On our rail carts the bearing housings hang from pads on a welded frame, and the frame is never quite true. I want a packing piece that sets each housing's height.

It lies between the housing's foot and the flat pad above. The foot is 224 mm long and 40 wide, its end edges rounded by 3 mm. Two M16 bolts pass through it on the centre line, 180 mm apart, in 20 mm holes, and are tightened to 70 kN each. The gap is 4 mm nominal and anything from 0 to 8 in practice. A fitter must be able to change the packing with the bolts slackened but still in place.

Each housing presses up with as much as 22 kN. Dust and wash water get there. Eight packs a cart makes 480 a year.

Since the bolts stay in, the holes have to be open slots. Both open toward the same long edge, so the piece slides in sideways past the two bolts together. They are 20 mm wide like the holes in the foot, which keeps the housing free to shift when the wheel is lined up. Behind the slots 10 mm of material remains and holds the piece together.

The outline is 218 x 40 mm, the flat part of the foot without its rounded ends. About 7600 mm² is left to carry the housing's 22 kN and the two bolts' 140 kN. That is 21 MPa on average, so plain S235 does.

I laser cut it, tumble it so that no burr holds the faces apart, and zinc plate it against wash water. The nominal piece is 4 mm thick. Thinner leaves with the same outline make up the other heights.

The part in build123d (millimetres):

```python
"""Housing shim."""

from build123d import *

SIDES = (-1, 1)
HOUSING_T = 40
HOUSING_FOOT = (224, 20)
HOUSING_FOOT_R = 3
HOUSING_BOLTS, HOUSING_HOLE, SHIM_T = 180, 20, 4

with BuildPart() as shim:  # a pack of 0 to 8 from leaves of 0.3 to 4, which slide in past the slackened bolts; drawn as its middle size
    with BuildSketch():
        RectangleRounded(HOUSING_FOOT[0] - 2 * HOUSING_FOOT_R, HOUSING_T, 2)
        with Locations(*[(s * HOUSING_BOLTS / 2, HOUSING_T / 2) for s in SIDES]):
            SlotCenterToCenter(HOUSING_T, HOUSING_HOLE, rotation=90, mode=Mode.SUBTRACT)
    extrude(amount=SHIM_T)

result = shim.part
```
